A cat toy needs 400,000 wheel hubs a year that its owner can pull off by hand, at 10 to 20 N, to clear hair. Heights run outward along the axle from the car's middle plane. The 3 mm steel shaft ends at 31.7, has a flat that leaves 2.5 mm from 23.7 outward, and a groove 2.1 mm across from 29 to 30.7. Its bearing ends at 21, and a fixed collar of 8 mm bore and 10 mm outside surrounds it up to 22.8. A stretched silicone tyre sits on a 32 mm diameter between 22.9 and 26.2 and must not creep; a glued cap 14 mm across closes the outer face at 32. Each wheel turns with up to 21 mN·m and takes 100 N at 24.8 when someone leans on the toy.

Torque, load and quick release all meet at the bore, so each gets its own feature. A D-shaped bore with 0.05 mm of radial play takes the torque on the shaft's flat. Opposite the flat, a sprung arm 1.3 mm thick and 4.6 mm wide carries a barb that drops into the groove. Its 30° ramp eases the wheel on, and its 45° ramp lets it off.

The arm bends 0.45 mm over 6.5 mm, a strain of 1.5 × 1.3 × 0.45 / 6.5² = 2.1%. ABS takes that for occasional cleaning; frequent removal has to be tested, and so does the pull, estimated at 15 N.

The boss is 5.8 mm across. The corners of the arm's root stand out from it, to 3.66 mm from the axis, and still turn freely inside the collar with 0.34 mm to spare. Four spokes tie the boss to the domed shell and the 1.2 mm rim; two more, beside the arm, end at its window, 4.4 mm from the axis. Six ridges on the rim stop the tyre from creeping. The hub is injection moulded. An open way from the inner end up to the barb lets the tool form the catch without a side core.

CAD program (build123d, mm):

```python
"""Hub."""

import math
from functools import cache
from build123d import *

WALL = 1.5
THIN_WALL = 1.2
SEAM = 0.1
DRAFT, FINE_DRAFT, LEAST_DRAFT = 1, 0.6, 0.55
RIB = 1.1
WHEEL_OUTSIDE = 33.5
CENTRE_R, CENTRE_CROWN, DOME_SAG = 7, 0.3, 0.8
RIM_R = 16
RIM_FROM = 22.9
RIM_TO = 26.2
TYRE_WALL = 1.9
KEYS, KEY_R, SPOKES, SPOKE_ROOT, HUB_BOSS_D, HUB_FROM, HUB_PLAY = 6, 0.7, 6, 27.5, 5.8, 21.5, 0.05
HUB_PLATE, HUB_SEAT, HUB_LAND, HUB_LAND_R = 31.1, 32, 32.3, 5.5  # the hub's cap sits on this land
ARM_T, ARM_W, ARM_ROOT, ARM_GAP = 1.3, 4.6, 23.5, 0.95  # the wheel's catch
BARB, BARB_W, BARB_CREST, BARB_ON, BARB_OFF = 0.45, 2, (29.9, 30.2), 30, 45  # its ramps, in degrees
SHAFT_D = 3
SHAFT_FLAT = 2.5
FLAT_FROM = 23.7
SHAFT_CHAMFER = 0.3
GROOVE_D = SHAFT_D - 2 * BARB
FAR = 80  # beyond every piece


def polar(origin, distance, angle):
    return (origin[0] + distance * math.cos(math.radians(angle)), origin[1] + distance * math.sin(math.radians(angle)))


def block(x0, x1, y0, y1, z0, z1):
    return Solid.make_box(x1 - x0, y1 - y0, z1 - z0, Plane((x0, y0, z0)))


def post(at, d, z0, z1, draft=FINE_DRAFT):
    """A round post along z, d across at z0, that widens by its draft toward z1."""
    grow = abs(z1 - z0) * math.tan(math.radians(draft))
    return Solid.make_cone(d / 2, d / 2 + grow, abs(z1 - z0), Plane((*at, z0), x_dir=(1, 0, 0), z_dir=(0, 0, z1 - z0)))


def drafted(x0, x1, y0, y1, z0, z1, draft=FINE_DRAFT):
    """A block of that size at z0, which widens by its draft toward z1."""
    grow = abs(z1 - z0) * math.tan(math.radians(draft))
    rings = [Wire.make_polygon([(x0 - g, y0 - g, z), (x1 + g, y0 - g, z), (x1 + g, y1 + g, z), (x0 - g, y1 + g, z)]) for g, z in ((0, z0), (grow, z1))]
    return Solid.make_loft(rings, ruled=True)


def keys():
    """Ridges on the hub's rim that keep the tyre from creeping."""
    return [post(polar((0, 0), RIM_R - 0.2, 360 * k / KEYS), 2 * KEY_R, RIM_FROM, RIM_TO, -DRAFT) for k in range(KEYS)]


def dome(a, b, sag):
    """Three points of an arc from a to b that bulges outward by sag."""
    chord = Vector(*b) - Vector(*a)
    middle = Vector(*a) + chord / 2 + Vector(chord.Y, -chord.X).normalized() * sag
    return a, (middle.X, middle.Y), b


def hub_bore():
    """The shaft's D, and a square way up to the barb, so that the barb is no undercut."""
    bore = SHAFT_D / 2 + HUB_PLAY
    with BuildSketch(Plane.XY.offset(FLAT_FROM + 0.2)) as outline:
        Circle(bore)
        with Locations((bore - SHAFT_D + SHAFT_FLAT, 0)):
            Rectangle(FAR, FAR, align=(Align.MIN, Align.CENTER), mode=Mode.SUBTRACT)
    return [extrude(outline.sketch, amount=WHEEL_OUTSIDE - FLAT_FROM, mode=Mode.PRIVATE), block(-bore, 0, -BARB_W / 2, BARB_W / 2, HUB_FROM, FLAT_FROM)]


def catch_window(more=0):
    """The room round the catch's arm, open toward the hub cap."""
    bore, room = SHAFT_D / 2 + HUB_PLAY, ARM_W / 2 + ARM_GAP + more
    return drafted(-bore - ARM_T - ARM_GAP - more, ARM_GAP - bore + more, -room, room, ARM_ROOT, WHEEL_OUTSIDE)


@cache
def make_hub():
    """A flat on the shaft turns it. A sprung arm's barb drops into the groove at the shaft's end; a pull leans it further in, and it lets go at about 15 N."""
    under, inner, bore = WHEEL_OUTSIDE - CENTRE_CROWN - TYRE_WALL, RIM_R - THIN_WALL, SHAFT_D / 2 + HUB_PLAY
    with BuildPart() as arm:
        add(drafted(-bore - ARM_T, -bore, -ARM_W / 2, ARM_W / 2, ARM_ROOT, HUB_PLATE, -LEAST_DRAFT))
        with BuildSketch(Plane.XZ):
            high, back = bore - GROOVE_D / 2, -bore - 2 * SEAM
            Polygon((back, ARM_ROOT), (-bore, ARM_ROOT), (-bore, BARB_CREST[0] - high / math.tan(math.radians(BARB_ON))), *[(-GROOVE_D / 2, z) for z in BARB_CREST],
                    (back, BARB_CREST[1] + (high + 2 * SEAM) / math.tan(math.radians(BARB_OFF))), align=None)
        extrude(amount=BARB_W / 2, both=True)
    with BuildPart() as hub:
        with BuildSketch(Plane.XZ):
            with BuildLine():
                Polyline((CENTRE_R - THIN_WALL, under - THIN_WALL), (CENTRE_R - WALL, HUB_PLATE), (HUB_BOSS_D / 2 + 0.15, HUB_PLATE), (HUB_BOSS_D / 2, HUB_FROM),
                         (bore + SHAFT_CHAMFER, HUB_FROM), (bore, HUB_FROM + SHAFT_CHAMFER), (bore, FLAT_FROM + 0.2), (0, FLAT_FROM + 0.2),
                         (0, HUB_LAND), (HUB_LAND_R, HUB_LAND), (HUB_LAND_R, HUB_SEAT), (CENTRE_R, HUB_SEAT), (CENTRE_R, under))
                ThreePointArc(dome((RIM_R - 0.05, RIM_TO), (CENTRE_R, under), DOME_SAG))
                Polyline((RIM_R - 0.05, RIM_TO), (RIM_R, RIM_FROM), (inner, RIM_FROM), (inner - 0.1, RIM_TO - 0.6))
                ThreePointArc(dome((inner - 0.1, RIM_TO - 0.6), (CENTRE_R - THIN_WALL, under - THIN_WALL), DOME_SAG))
            make_face()
        revolve(axis=Axis.Z)
        add(keys())
        with BuildSketch(Plane.XZ) as spoke:
            Polygon((HUB_BOSS_D / 2 - 0.5, SPOKE_ROOT), (inner - 1.5, SPOKE_ROOT - 1.5), (inner, SPOKE_ROOT - 1.5), (CENTRE_R + 4, under - 2.2), (CENTRE_R - 0.8, under - 0.5),
                    (CENTRE_R - 0.8, HUB_PLATE + 0.3), (HUB_BOSS_D / 2 - 0.5, HUB_PLATE + 0.3), align=None)
        web = extrude(spoke.sketch, amount=RIB, both=True, mode=Mode.PRIVATE) & drafted(0, FAR, -RIB / 2, RIB / 2, RIM_FROM, WHEEL_OUTSIDE)
        add([web.rotate(Axis.Z, 360 * (k + 0.5) / SPOKES) for k in range(SPOKES)])
        add(block(-bore - ARM_T, -bore, -ARM_W / 2, ARM_W / 2, HUB_FROM, ARM_ROOT))  # the arm's root
        add([catch_window(), *hub_bore()], mode=Mode.SUBTRACT)
        add(arm.part)
    return hub.part


result = make_hub()
```
